A servo motor's rear bearing, 12 x 28 x 8, must float along the shaft under a 40 N wave washer that needs 1.4 mm of length. The part that holds it closes a 60 mm square body with corner flutes. From its front joint face, the bearing starts 2 mm ahead. A plastic spigot, 52.96 mm across and 2.1 mm long, enters it with a 0.25 mm insulating film beneath, sealed by a 53 x 1 O-ring; a circuit board with a 34 mm bore surrounds the bearing, with film between.

Four M3 tie screws at (±26.5, 16.5) and (±16.5, −26.5) each pull with 1.7 kN and carry the earth bond through toothed washers. Behind, an encoder housing with a 32.05 mm bore is held by M2 screws at 19 mm radius (90°, 215°, 315°, anticlockwise as seen from the front), and a cover by M3 screws at (±15.5, 26) and (±26, −15.5). The bearing carries 123 N at about 100 °C. Yearly need: 50,000.

One A380 die casting holds every interface, and turning from both sides makes the register, bearing seat and encoder pilot run true.

The body is 6 mm thick. A boss reaches 2 mm ahead of the joint face and 3.6 mm behind the rear one, so the bearing and washer fit without a thicker plate. Its front end is 32.6 mm across, which leaves room for film inside the board's bore. The seat is held to H6 so that the ring slides; a 29.7 mm groove takes a 1 mm O-ring that centres the ring and stops it creeping.

The register is 2.5 mm deep: 2.1 for the spigot, 0.25 for the film and 0.15 to spare, so the joint faces still close. The floor keeps 3.3 mm, or 1.65 diameters of M2 thread. Tie screws sit in open pockets on milled, bare seats with 1.8 mm of metal below.

The part in CadQuery (millimetres):

```python
"""Rear bracket."""

import math
import cadquery as cq

SQUARE = 60
FLUTE_AT = 19.5  # from the axis to a flute's wall; clears an M5 cap screw's head
FLUTE_R = 5
EDGE_R = 0.8
DRAFT = 1
CORE_DRAFT = 3
LEAD_IN = 0.3
FLANGE_L = 10.5
FRAME_L = 50.5
BAND_L = 9
BRACKET_L = 6
FRAME_Z = -FLANGE_L
BAND_Z = FRAME_Z - FRAME_L
BRACKET_Z = BAND_Z - BAND_L
M2 = 2
M3 = 3
M3_CLEAR = 3.4
TIE_AT = (-26.5, 16.5)
TIE_SEAT = 1.8
TIE_POCKET_R = 3.3
TIE_FACING = (3.1, 0.3)  # radius and depth of the bare, milled seat for the toothed washer
COVER_SCREW_AT = (-15.5, 26)
REAR_BEARING = (12, 28, 8, 17.1)  # 6001
REAR_BEARING_Z = -68
REAR_SEAT_D = REAR_BEARING[1] + 0.01  # H6, the ring slides
CREEP_GROOVE = (29.7, 1.3)  # diameter and width; its O-ring centres the rear ring and keeps it from creeping round
WAVE_H = 1.4
FACE_GROOVE = (1.3, 0.8)  # width and depth, for the 1 mm O-ring at the front joint face
REGISTER_D = 53
BRACKET_ROOM_D, BRACKET_ROOM_L = 51, 2.7
REGISTER_DEPTH = 2.5  # its turned ledge carries the insulator's rim, under the band's spigot
REAR_BOSS_D, REAR_BOSS_DRAFT = 32.6, 5
REAR_FLOOR_T = 2.2
REAR_HOLE_D = 18
ENCODER_PILOT_D = 32
REAR_BOSS_H = REAR_BEARING_Z - BRACKET_Z
REAR_FLOOR = REAR_BOSS_H - REAR_BEARING[2] - WAVE_H
REAR_BOSS_END = REAR_FLOOR - REAR_FLOOR_T
CREEP_GROOVE_Z = REAR_BOSS_H - REAR_BEARING[2] / 2 - CREEP_GROOVE[1]  # its rear wall
ENCODER_SCREW_R, ENCODER_SCREW_ANGLES = 19, (90, 215, 315)  # uneven, so that it fits one way


def polar(radius, angle):
    return radius * math.cos(math.radians(angle)), radius * math.sin(math.radians(angle))


def swung(point, angle):
    return polar(math.hypot(*point), math.degrees(math.atan2(point[1], point[0])) + angle)


def both_sides(point):
    """One place beside each flute: this one, the next a quarter turn on, and their mirror images."""
    return [(side * x, y) for x, y in (point, swung(point, 90)) for side in (1, -1)]


def level(z):
    return cq.Workplane("XY", origin=(0, 0, z))


TIE_SCREWS = both_sides(TIE_AT)
COVER_SCREWS = both_sides(COVER_SCREW_AT)
ENCODER_SCREWS = [polar(ENCODER_SCREW_R, angle) for angle in ENCODER_SCREW_ANGLES]


def turned(*points):
    """A solid with a half section through (diameter, z) points, revolved about z."""
    return cq.Workplane("XZ").polyline([(d / 2, z) for d, z in points]).close().revolve(360, (0, 0, 0), (0, 1, 0))


def open_corner(at, radius, size=20):
    """A notch that is rounded about a screw at `at` and opens away from the origin."""
    centre = tuple(v + math.copysign(size / 2 - radius, v) for v in at)
    return cq.Sketch().push([centre]).rect(size, size).reset().vertices().fillet(radius)


def fluted():
    """The body's outline: a square with a flute at each corner."""
    inner = FLUTE_AT + 1
    return (
        cq.Sketch()
        .rect(SQUARE, 2 * FLUTE_AT)
        .rect(2 * FLUTE_AT, SQUARE)
        .clean()
        .vertices(cq.selectors.BoxSelector((-inner, -inner, -1), (inner, inner, 1)))
        .fillet(FLUTE_R)
        .reset()
        .vertices(">X or <X or >Y or <Y")
        .fillet(EDGE_R)
        .reset()
    )


def rear_boss(z):
    """The diameter of the bracket's bearing boss at z."""
    return REAR_BOSS_D + 2 * (REAR_BOSS_H - z) * math.tan(math.radians(REAR_BOSS_DRAFT))


groove_d, groove_h = REGISTER_D + 2 * FACE_GROOVE[0], FACE_GROOVE[1]
bracket = cq.Workplane("XY").placeSketch(fluted()).extrude(BRACKET_L, taper=DRAFT).mirror("XY")
bracket = bracket.cut(turned(
    (0, 0), (groove_d, 0), (groove_d, -groove_h), (REGISTER_D, -groove_h), (REGISTER_D, -REGISTER_DEPTH),
    (BRACKET_ROOM_D, -REGISTER_DEPTH), (BRACKET_ROOM_D - 1, -BRACKET_ROOM_L), (0, -BRACKET_ROOM_L)))

# bearing boss in front, encoder pilot behind
bracket = bracket.union(turned(
    (0, REAR_BOSS_H), (REAR_BOSS_D, REAR_BOSS_H), (rear_boss(-BRACKET_ROOM_L), -BRACKET_ROOM_L), (ENCODER_PILOT_D, -BRACKET_L),
    (ENCODER_PILOT_D, REAR_BOSS_END + LEAD_IN), (ENCODER_PILOT_D - 2 * LEAD_IN, REAR_BOSS_END), (0, REAR_BOSS_END)))
boss_foot = rear_boss(-BRACKET_ROOM_L) / 2 + 1
bracket = bracket.edges(cq.selectors.BoxSelector(
    (-boss_foot, -boss_foot, -BRACKET_ROOM_L - 0.1), (boss_foot, boss_foot, -BRACKET_ROOM_L + 0.1), boundingbox=True)).fillet(0.8)
bracket = bracket.cut(turned(
    (0, REAR_BOSS_H), (REAR_SEAT_D + 2 * LEAD_IN, REAR_BOSS_H), (REAR_SEAT_D, REAR_BOSS_H - LEAD_IN), (REAR_SEAT_D, REAR_FLOOR),
    (REAR_HOLE_D, REAR_FLOOR), (REAR_HOLE_D, REAR_BOSS_END), (0, REAR_BOSS_END)))
bracket = bracket.cut(level(CREEP_GROOVE_Z).circle(CREEP_GROOVE[0] / 2).extrude(CREEP_GROOVE[1]))

for at in TIE_SCREWS:
    pocket = level(-BRACKET_L).placeSketch(open_corner(at, TIE_POCKET_R + 0.2))
    bracket = bracket.cut(pocket.extrude(BRACKET_L - TIE_SEAT - TIE_FACING[1], taper=CORE_DRAFT))
    facing = level(-TIE_SEAT).placeSketch(open_corner(at, TIE_FACING[0]))
    bracket = bracket.cut(facing.extrude(-TIE_FACING[1]))

result = (
    bracket.copyWorkplane(level(REAR_BOSS_H))
    .pushPoints(TIE_SCREWS)
    .hole(M3_CLEAR)
    .pushPoints(COVER_SCREWS)
    .hole(M3)
    .pushPoints(ENCODER_SCREWS)
    .hole(M2)
)
```
